This shaft takes a belt pulley's torque into a strain wave reducer in a robot's elbow, at 4860 rpm and up to 5.3 N m, with a belt pull of 223 N and a thrust of 140 N either way that must not load the gear sideways. Heights count from the reducer's mounting face: the gear's hub ends at 18 mm and has a 14 mm bore with a 5 mm keyway, a 15 x 28 x 7 mm bearing starts at 29.8 mm, a 13 mm wide pulley with the same bore and keyway ends at 52.5 mm, and a 10 x 19 x 5 mm bearing starts at 53 mm. That last bearing goes on after all else is in place, and its fitting force mustn't pass through the other; 800 a year.

The diameters follow the order of fitting. A 17.5 mm collar between gear and inner bearing passes outward thrust from one to the other; inward thrust is held by retaining compound in the gear's hub and by the bearing's press fit. Outward from it the shaft steps down: 15 mm for the bearing, 14 for the pulley, 10 for the end bearing. Each piece slides over the smaller steps to its place. The inner bearing's seat is 0.012 mm tight and the end bearing's 0.01 mm, and the 14 mm lengths are a slip fit.

Torque passes through two 5 x 5 x 12 mm keys. At 5.3 N m each sees 760 N, or about 54 MPa on its 7 mm straight flank. The belt pulls between the two bearings and bends the shaft at the key seat with less than 10 MPa.

An M4 thread in the outer end takes a screw that draws the end bearing on, so the force stays within the shaft. C45 bar is turned in two chuckings, its key seats are milled, and it is blackened.

CAD program (build123d, mm):

```python
"""J3 input shaft."""

import math
from collections import namedtuple
from build123d import *

LEAD_IN = 0.5
PILOT_PLAY = 0.04  # off the diameter of a spigot (three times as much over 120)
PITCH = {3: 0.5, 4: 0.7, 5: 0.8, 6: 1, 8: 1.25, 14: 1, 16: 1, 24: 1.5}
Reducer = namedtuple("Reducer", "od flange pcd count screw pilot depth body top out_d out_pcd out_count out_screw shaft bore")
J3_GEAR = Reducer(115, 9, 102, 12, 4, 90, 27.5, 90, 21, 76, 57, 12, 4, 26, 14)
OUTPUT_PROUD = 3
Motor = namedtuple("Motor", "square length flange corner pilot spigot pcd screw shaft reach key bore lug")
MOTOR_400 = Motor(60, 112, 6, 80, 50, 3, 70, 4, 14, 22.5, 5, 0, 0)
Belt = namedtuple("Belt", "pitch width teeth driver driven rim")
J3_BELT = Belt(5, 9, 96, 25, 30, 2)
Bearing = namedtuple("Bearing", "bore od width")
Circlip = namedtuple("Circlip", "thick groove groove_wide lug back hole gap")
J3_CIRCLIP = Circlip(1.2, 29.4, 1.3, 4.8, 2.9, 2, 5.4)
ARM_SEAT = 81
J3_SEAT = 51
X = Vector(1, 0, 0)
Z = Vector(0, 0, 1)
SIDES = (1, -1)


def pairs(across, along):
    """Points on both sides of the second axis."""
    return [(side * across, v) for v in (along if isinstance(along, tuple) else (along,)) for side in SIDES]


def facing(at, out, x_dir=None):
    return Plane(origin=at, x_dir=x_dir, z_dir=out).location


def outline(points):
    """A polygon; a corner given as (u, v, radius) is rounded."""
    corners = [p[:2] for p in points]
    if sum(a[0] * b[1] - b[0] * a[1] for a, b in zip(corners, corners[1:] + corners[:1])) < 0:
        corners.reverse()
    with BuildSketch() as sketch:
        Polygon(*corners, align=None)
        for u, v, radius in (p for p in points if len(p) > 2 and p[2]):
            fillet(sketch.vertices().sort_by_distance((u, v, 0))[0], radius)
    return sketch.sketch


def disc(d, at=(0, 0)):
    with BuildSketch() as sketch:
        with Locations(at):
            Circle(d / 2)
    return sketch.sketch


def slot(a, b, width):
    with BuildSketch() as sketch:
        with Locations(((a[0] + b[0]) / 2, (a[1] + b[1]) / 2)):
            SlotCenterToCenter(math.dist(a, b), width, rotation=math.degrees(math.atan2(b[1] - a[1], b[0] - a[0])))
    return sketch.sketch


def prism(sketch, plane, reach, taper=0, mode=Mode.ADD, edge=0):
    """Extrudes a sketch from a plane by the vector reach; taper narrows it on the way, edge rounds its far end."""
    along = reach.normalized()
    with BuildPart() as body:
        extrude(plane * sketch, amount=reach.length, dir=along)
        if taper:
            walls = [f for f in body.faces() if abs(f.normal_at().dot(along)) < 0.01]
            draft(walls, Plane(origin=plane.origin, z_dir=along), taper)
        if edge:
            fillet(body.faces().sort_by(Axis((0, 0, 0), along))[-1].edges(), edge)
    add(body.part, mode=mode)


def turned(profile, place=Location(), mode=Mode.ADD):
    """Revolves a profile of (radius, height) about the z axis of place."""
    with BuildPart() as body:
        revolve(Plane.XZ * outline(profile), Axis.Z)
    add(place * body.part, mode=mode)


Flat = namedtuple("Flat", "name plane out sketch height open")
Bore = namedtuple("Bore", "name at out steps fits")
BackFace = namedtuple("BackFace", "name at out d height hole")
Holes = namedtuple("Holes", "name points out d depth thread through counterbore countersink reamed", defaults=(0, True, None, 0, False))


def pocket(name, plane, out, sketch, height):
    return Flat(name, plane, out, sketch, height, False)


def tapped(name, size, points, out, depth, through=False):
    return Holes(name, points, out, size - PITCH[size], depth, size, through)


def drill_depth(holes):
    """How deep the drill's full diameter goes."""
    return holes.depth + (3 * PITCH[holes.thread] if holes.thread else 1.5 * holes.reamed) * (not holes.through)


def hole_profile(holes):
    r, core, deep = (holes.thread or holes.d) / 2, (holes.d - 0.2 * holes.reamed) / 2, drill_depth(holes)
    mouth = [(r, 1)]
    if holes.counterbore:
        mouth = [(holes.counterbore[0] / 2, 1), (holes.counterbore[0] / 2, -holes.counterbore[1]), (r, -holes.counterbore[1])]
    if holes.countersink:
        mouth = [(holes.countersink / 2 + 1, 1), (r, r - holes.countersink / 2)]
    if holes.through:
        return [(0, 1), *mouth, (r, -deep - 0.5), (0, -deep - 0.5)]
    step = [(core, -holes.depth), (core, -deep)] if core < r else []
    return [(0, 1), *mouth, (r, -holes.depth), *step, (0, -deep - 0.6 * core)]


def bore_profile(bore):
    profile, top = [(0, 0)], 0
    for d, depth in bore.steps:
        profile += [(d / 2 + LEAD_IN, -top), (d / 2, -top - LEAD_IN)] if d in bore.fits else [(d / 2, -top)]
        profile.append((d / 2, -depth))
        top = depth
    return [*profile, (0, -top)]


def machine(cuts):
    """Takes each machined feature off the piece that is being built."""
    for cut in cuts.values():
        if isinstance(cut, Flat):
            prism(cut.sketch, cut.plane, cut.out * cut.height, mode=Mode.SUBTRACT)
        elif isinstance(cut, Bore):
            turned(bore_profile(cut), facing(cut.at, cut.out), Mode.SUBTRACT)
        elif isinstance(cut, BackFace):
            prism(disc(cut.d), Plane(cut.at, z_dir=cut.out), -cut.out * cut.height, mode=Mode.SUBTRACT)
        else:
            with BuildPart() as hole:
                turned(hole_profile(cut))
            add([facing(point, cut.out) * hole.part for point in cut.points], mode=Mode.SUBTRACT)


def named(*cuts):
    return {cut.name: cut for cut in cuts}


def pulley_width(belt):
    return belt.width + 2 * belt.rim


def spigot(d):
    return (d - PILOT_PLAY * (1 if d <= 120 else 3)) / 2


def lead(radius, z, dr, dz):
    """A lead-in at a corner: the point on the end face, then the point on the round face."""
    return [(radius + dr * LEAD_IN, z), (radius, z + dz * LEAD_IN)]


InputShaft = namedtuple("InputShaft", "gear motor belt bearing circlip end_bearing end_grip collar start bearing_z pulley_top key")  # heights from the reducer's seat
J3_SHAFT = InputShaft(J3_GEAR, MOTOR_400, J3_BELT, Bearing(15, 28, 7), J3_CIRCLIP, Bearing(10, 19, 5), 0.01, 17.5, -4, 29.8, ARM_SEAT + MOTOR_400.reach - J3_SEAT, 12)
SHAFT_GRIP = 0.012
PULLEY_GAP = 0.5


def input_top(gear):
    return gear.top - OUTPUT_PROUD


def key_top(motor):
    return motor.shaft / 2 + 0.4 * motor.key


def input_shaft_profile(shaft):
    r, top, step = spigot(shaft.motor.shaft), input_top(shaft.gear), shaft.pulley_top + PULLEY_GAP
    seat, journal = (shaft.bearing.bore + SHAFT_GRIP) / 2, (shaft.end_bearing.bore + shaft.end_grip) / 2
    shoulder, end = shaft.pulley_top - pulley_width(shaft.belt), step + shaft.end_bearing.width
    return [(0, shaft.start), *lead(r, shaft.start, -1, 1), (r, top), (shaft.collar / 2, top), (shaft.collar / 2, shaft.bearing_z), (seat, shaft.bearing_z),
            (seat, shoulder - 1.5), (r, shoulder - 0.5), *lead(r, step, -1, -1)[::-1], (journal, step), *lead(journal, end, -1, -1)[::-1], (0, end)]


def key_places(shaft):
    floor = key_top(shaft.motor) - shaft.motor.key
    return {"gear key seat": facing((floor, 0, (shaft.start + input_top(shaft.gear)) / 2), X, Z),
            "pulley key seat": facing((floor, 0, shaft.pulley_top - pulley_width(shaft.belt) / 2), X, Z)}


def key_outline(shaft):
    return slot(*pairs((shaft.key - shaft.motor.key) / 2, 0), shaft.motor.key)


def key_seats(shaft):
    return named(*[pocket(name, Plane(place), X, key_outline(shaft), shaft.motor.key) for name, place in key_places(shaft).items()])


J3_DRAW_THREAD = tapped("draw thread", 4, [Z * (J3_SHAFT.pulley_top + PULLEY_GAP + J3_SHAFT.end_bearing.width)], Z, 6)


def input_shaft(shaft, *holes):
    with BuildPart() as piece:
        turned(input_shaft_profile(shaft))
        machine(key_seats(shaft) | named(*holes))
    return piece.part


result = input_shaft(J3_SHAFT, J3_DRAW_THREAD)
```
